This part closes the gap on the left between the frame of a withdrawable 12 kV breaker and the cabinet's wall, so that nobody can reach past the frame from the front. Measured from the lower of two M6 threads in the frame's flat left side, the second is 302 mm higher; a flat top shield has its front face 26.5 in front and takes M6 screws 9 outward of the frame's side, 392.5 and 506.5 up. The frame's top is 373.5 up. The strip to be closed reaches 22 outward and from 30 below to 515 above the lower thread; the wheels' outer line at 26 outward, the lifting hole from 33 behind and the frame's front at 90 in front are the limits. It carries its own weight and steadies the shield's end, must be earthed, and is needed 3,000 times a year.

The strip is over 540 mm high and only 22 wide, and nothing holds its outer edge, so the part needs stiffness more than strength. It is 2 mm DC01 sheet, laser-cut and folded four times, which needs no press tool at 3,000 a year. A foot 40.5 deep lies on the frame's side and takes its two screws. From it the web runs outward, in front of the top shield. The outer edge is folded 52 forward over its whole height of 551 and so stiffens itself; its face stands 23 from the frame, 3 inside the wheels' line. Above the frame the web also reaches 2 inward of the frame's side. The top is folded forward and ends in an upturned tab. Holes of 6.6 give each M6 screw 0.3 of play all round. The sheet is powder coated, but the screw seats stay bare, because paint there would break the earth path.

The model, in FreeCAD:

```python
"""Left wing, built as the right one and mirrored at the end.

x runs to the rear, y to the left and z up; the lower thread in the frame's side lies at x = 26.5, y = 299, z = 117.5.
"""

from math import sin, tan
import FreeCAD as App
import Part
from FreeCAD import Vector

X, Y, Z = Vector(1, 0, 0), Vector(0, 1, 0), Vector(0, 0, 1)
SIDES = (-1, 1)
CLEAR = {3: 3.4, 4: 4.5, 5: 5.5, 6: 6.6, 8: 9, 10: 11, 12: 13, 16: 17}
HALF_W = 299
SKIN, WING_X, WING_Y, WING_FRONT, WING_IN = 2, 44, 322, -8, 297
WING_ZS, WING_FOOT_ZS, WING_FOOT_X, WING_TAB = (86, 637), (58, 486), 82.5, (-16, 651)
WING_BOLTS = [(70.5, 117.5), (70.5, 419.5)]
SHIELD_ZS = (497, 644)
SHIELD_BOLTS = [(s * 308, z) for s in SIDES for z in (510, 624)]


def outline(*corners):
    """A closed outline through corners (u, v), or (u, v, radius) where one is rounded."""
    points, runs = [Vector(*c[:2]) for c in corners], []
    for k, c in enumerate(corners):
        p = points[k]
        if len(c) < 3:
            runs.append((p,))
            continue
        back, on = (points[k - 1] - p).normalize(), (points[(k + 1) % len(points)] - p).normalize()
        half = back.getAngle(on) / 2
        leg, rise = c[2] / tan(half), c[2] / sin(half) - c[2]
        runs.append((p + back * leg, p + (back + on).normalize() * rise, p + on * leg))
    edges = []
    for run, following in zip(runs, runs[1:] + runs[:1]):
        if len(run) == 3:
            edges.append(Part.Arc(*run).toShape())
        if (following[0] - run[-1]).Length > 1e-6:
            edges.append(Part.LineSegment(run[-1], following[0]).toShape())
    return Part.Face(Part.Wire(edges))


def folded(t, *path):
    """The section of sheet t thick whose middle runs along path; the inside radius is t."""
    points = [Vector(*p) for p in path]
    normals = [Z.cross(b - a).normalize() for a, b in zip(points, points[1:])]
    faces = []
    for s in SIDES:
        start, end = points[0] + normals[0] * (s * t / 2), points[-1] + normals[-1] * (s * t / 2)
        face = [(start.x, start.y)]
        for p, a, b in zip(points[1:], normals, normals[1:]):
            mitre = p + (a + b) * (s * t / 2 / (1 + a.dot(b)))
            face.append((mitre.x, mitre.y, t if s * a.cross(b).z > 0 else 2 * t))
        faces.append([*face, (end.x, end.y)])
    return outline(*faces[0], *faces[1][::-1])


def at_x(x):
    """A place for a profile in (y, z); it faces +x."""
    return App.Placement(Vector(x, 0, 0), App.Rotation(Vector(1, 1, 1), 120))


def at_y(y):
    """A place for a profile in (x, z); it faces -y."""
    return App.Placement(Vector(0, y, 0), App.Rotation(X, 90))


def at_z(z):
    return App.Placement(Vector(0, 0, z), App.Rotation())


def extruded(place, profile, length):
    """The profile extruded by length along the z axis of place."""
    return profile.extrude(Z * length).transformed(place.toMatrix())


def make_right_wing():
    """It closes the gap to the cabinet's wall; the rear face of its web lies on x = 0."""
    m, bend = SKIN / 2, 2 * SKIN
    (low, high), (foot_low, foot_high), foot = WING_ZS, WING_FOOT_ZS, WING_FOOT_X - WING_X
    outer, inner, top = bend - WING_Y, -HALF_W - bend, high + bend

    web = extruded(at_x(-SKIN), outline((outer, low), (outer + 3, low), (outer + 3, foot_low + 8), (inner - 3, foot_low), (inner, foot_low), (inner, SHIELD_ZS[0]),
                                        (-WING_IN, SHIELD_ZS[0]), (-WING_IN, high), (outer, high)), SKIN)
    front_flange = extruded(at_z(low), folded(SKIN, (WING_FRONT - WING_X, m - WING_Y), (-m, m - WING_Y), (-m, outer + 1)), high - low)
    foot_flange = extruded(at_z(foot_low), folded(SKIN, (-m, inner - 1), (-m, -HALF_W - m), (foot, -HALF_W - m)), foot_high - foot_low)
    tab = extruded(at_y(-WING_IN), folded(SKIN, (-m, high - 1), (-m, top), (WING_TAB[0] - WING_X + m, top), (WING_TAB[0] - WING_X + m, WING_TAB[1])), -WING_IN - outer)
    wing = web.multiFuse([front_flange, foot_flange, tab]).removeSplitter()

    foot_corners = [e for e in wing.Edges if e.CenterOfMass.x > foot - 0.01 and abs(e.Length - SKIN) < 0.01]
    wing = wing.makeChamfer(17, foot_corners)
    tab_corners = [e for e in wing.Edges if e.CenterOfMass.z > WING_TAB[1] - 0.01 and abs(e.Length - SKIN) < 0.01]
    wing = wing.makeFillet(6, tab_corners)

    holes = [Part.makeCylinder(CLEAR[6] / 2, SKIN, Vector(-SKIN, y, z), X) for y, z in SHIELD_BOLTS[:2]]
    holes += [Part.makeCylinder(CLEAR[6] / 2, SKIN, Vector(x - WING_X, -HALF_W - SKIN, z), Y) for x, z in WING_BOLTS]
    return wing.cut(holes)


result = make_right_wing().mirror(Vector(0, 0, 0), Y)
Part.show(result)
```
